On the right side of a robotic mower, a skirt has to close the gap between shell and lawn behind the front wheel, so that feet stay away from the blades. x runs back from the front axle, y to the right, z up from the lawn.

The shell's lower edge is at z 108, about 228 out at the front and curving in to 209 at x 352, with three 4.2 mm screw bosses ending there at (150, 212), (245, 208) and (335, 198). The tail's skirt begins at x 352.3 at that height, on a joint leaning 3° forward as it goes down. The tyre, radius 117 about z 115, turns ahead and reaches y 250. Its axle rocks 3°, which moves it up to 13 mm up or down, and sinks 3 mm more when the mower is lifted. A brush that cleans it, 26 wide and 36 high, stands on your front face at x 130, with 2.9 mm screws at y 226, z 72.5 and 85.5.

Stay within y 285 and above z 45. Knocks reach 1.5 J. 20,000 a year.

This is the piece that meets kerbs and shoes, so it is moulded in PP, which bends and springs back. The wall is 3 mm.

From the shell's edge it slopes out to a side wall about 255 mm from the middle, which curves in to 240 at the rear joint, and ends 53 mm above the lawn, rising to 63 toward the tail. A ledge 24 to 27 mm wide runs inward under the shell. It takes the three screws from below and stiffens the top edge.

The front wall carries the brush. Its two holes lie across the mould's draw, so one slide forms them. Low down, a hollow toe reaches forward, close behind the tyre; its hollow opens into the skirt, so the core can fill it without a second slide.

The ledge's inner edge and the rear joint lean 3°. There the mould's halves shut against each other, and upright faces would scrape.

CAD program (CadQuery, mm):

```python
"""Right skirt."""

import math
import cadquery as cq

WALL = 3  # of the skirt
DRAFT, SHUT_OFF = 1, 3  # of walls; of edges at which cavity and core shut on each other
BIG, SMALL = 4.2, 2.9  # thread-forming screws
CLEAR = {BIG: 4.6, SMALL: 3.3}
RIM_REAR = 108
SKIRT_SCREWS = [(150, 212), (245, 208), (335, 198)]
SKIRT = [(130, 245, 3), (172, 255.5, 60), (345, 251, 150), (455, 168, 190), (497, 58, 200)]
SKIRT_SHELF = [(131.7, 228, 3), (173, 229, 60), (342, 221, 150), (445, 153, 190), (489, 55, 200)]
SKIRT_SHOULDER, SKIRT_LEDGE, SKIRT_SEAM = 100, 24, 352
SKIRT_EDGE = [(80, 53), (316, 53), (334, 63), (540, 63)]  # lower edge: x, z
SKIRT_TOE, SKIRT_TOE_Z = [(114, 257.5, 9), (176, 254.5, 4), (176, 240, 4), (114, 240, 6)], 62
BRUSH_Y = 226
BRUSH_SCREWS = (72.5, 85.5)


def tan(degrees):
    return math.tan(math.radians(degrees))


def both(half):
    """Corners of the side y >= 0, front to rear, with their mirror images."""
    return [*half, *((c[0], -c[1], *c[2:]) for c in reversed(half) if c[1])]


def outline(corners, z=0, grow=0):
    """The lines and arcs round corners (x, y, radius), moved outward by grow."""
    points = [cq.Vector(c[0], c[1], z) for c in corners]
    hand = math.copysign(1, sum(a.cross(b).z for a, b in zip(points, points[1:] + points[:1])))
    arcs = []
    for k, (here, corner) in enumerate(zip(points, corners)):
        come = (here - points[k - 1]).normalized()
        go = (points[(k + 1) % len(points)] - here).normalized()
        turn = math.atan2(come.cross(go).z, come.dot(go))
        here = here + cq.Vector(come.y + go.y, -come.x - go.x, 0) * (hand * grow / (1 + come.dot(go)))
        radius = max(corner[2] + grow * hand * math.copysign(1, turn), 0.4) if corner[2:] and corner[2] else 0
        if radius:
            back = radius * math.tan(abs(turn) / 2)
            middle = here + (go - come).normalized() * (radius * (1 / math.cos(turn / 2) - 1))
            arcs.append((here - come * back, middle, here + go * back))
        else:
            arcs.append((here,))
    edges = []
    for arc, following in zip(arcs, arcs[1:] + arcs[:1]):
        if len(arc) == 3:
            edges.append(cq.Edge.makeThreePointArc(*arc))
        edges.append(cq.Edge.makeLine(arc[-1], following[0]))
    return edges


def ruled(a, b):
    """The face ruled from edge a to edge b."""
    if a.geomType() == "LINE" and (a.tangentAt(0) - b.tangentAt(0)).Length < 1e-7:
        corners = [a.startPoint(), a.endPoint(), b.endPoint(), b.startPoint()]
        return cq.Face.makeFromWires(cq.Wire.makePolygon(corners, close=True))
    return cq.Face.makeRuledSurface(a, b)


def between(*levels):
    """The solid ruled through outlines."""
    walls = [ruled(a, b) for near, far in zip(levels, levels[1:]) for a, b in zip(near, far)]
    ends = [cq.Face.makeFromWires(cq.Wire.assembleEdges(level)) for level in (levels[0], levels[-1])]
    return cq.Solid.makeSolid(cq.Shell.makeShell([*walls, *ends]))


def prism(corners, z0, z1, draft=DRAFT, grow=0):
    """The outline at z0, drawn to z1 and narrowing by the draft."""
    return between(outline(corners, z0, grow), outline(corners, z1, grow - abs(z1 - z0) * tan(draft)))


def skirt_body(depth):
    shoulder, top = SKIRT_SHOULDER - depth * 0.7, RIM_REAR - depth
    wall = between(
        outline(both(SKIRT), 48 - depth, (shoulder - 48 + depth) * tan(DRAFT) - depth),
        outline(both(SKIRT), shoulder, -depth),
        outline(both(SKIRT_SHELF), top, -depth / 2),
    )
    toe = prism(SKIRT_TOE, 50 - depth * 0.3, SKIRT_TOE_Z - depth, 6, -depth)
    return cq.Workplane(obj=wall).union(cq.Workplane(obj=toe))


def under_skirt():
    profile = [*SKIRT_EDGE, (SKIRT_EDGE[-1][0], 20), (SKIRT_EDGE[0][0], 20)]
    return cq.Workplane("XZ").polyline(profile).close().extrude(400, both=True)


def within_skirt():
    corners = both([(100, 228), *SKIRT_SHELF[2:]])
    return cq.Workplane(obj=prism(corners, RIM_REAR + 1, 40, -SHUT_OFF, -SKIRT_LEDGE))


def screw_holes():
    return (
        cq.Workplane("XY", origin=(0, 0, RIM_REAR - 5))
        .pushPoints(SKIRT_SCREWS)
        .circle(CLEAR[BIG] / 2)
        .extrude(5)
    )


def brush_holes():
    return (
        cq.Workplane("YZ", origin=(SKIRT[0][0] - 4, 0, 0))
        .pushPoints([(BRUSH_Y, z) for z in BRUSH_SCREWS])
        .circle(CLEAR[SMALL] / 2)
        .extrude(WALL + 5)
    )


def toe_mouth():
    """Opens the toe's hollow into the skirt, flush with the inside of its front wall."""
    (x, y, _), foot = SKIRT[0], 48 - WALL
    front = x + WALL - (SKIRT_SHOULDER - WALL * 0.7 - foot) * tan(DRAFT)
    corners = [(front, y - 10), (x + 15, y - 10), (x + 15, y + 2), (front, y + 2)]
    return cq.Workplane(obj=prism(corners, foot, SKIRT_TOE_Z - WALL))


def before_seam(x):
    """The room of the right skirt, up to a leaning joint whose top is at x."""
    lean = lambda z: (x - (RIM_REAR - z) * tan(SHUT_OFF), z)
    return (
        cq.Workplane("XZ", origin=(0, 100, 0))
        .polyline([(90, 40), lean(40), lean(120), (90, 120)])
        .close()
        .extrude(-200)
    )


result = (
    skirt_body(0)
    .cut(skirt_body(WALL))
    .cut(under_skirt())
    .cut(within_skirt())
    .cut(screw_holes())
    .cut(toe_mouth())
    .cut(brush_holes())
    .intersect(before_seam(SKIRT_SEAM))
)
```
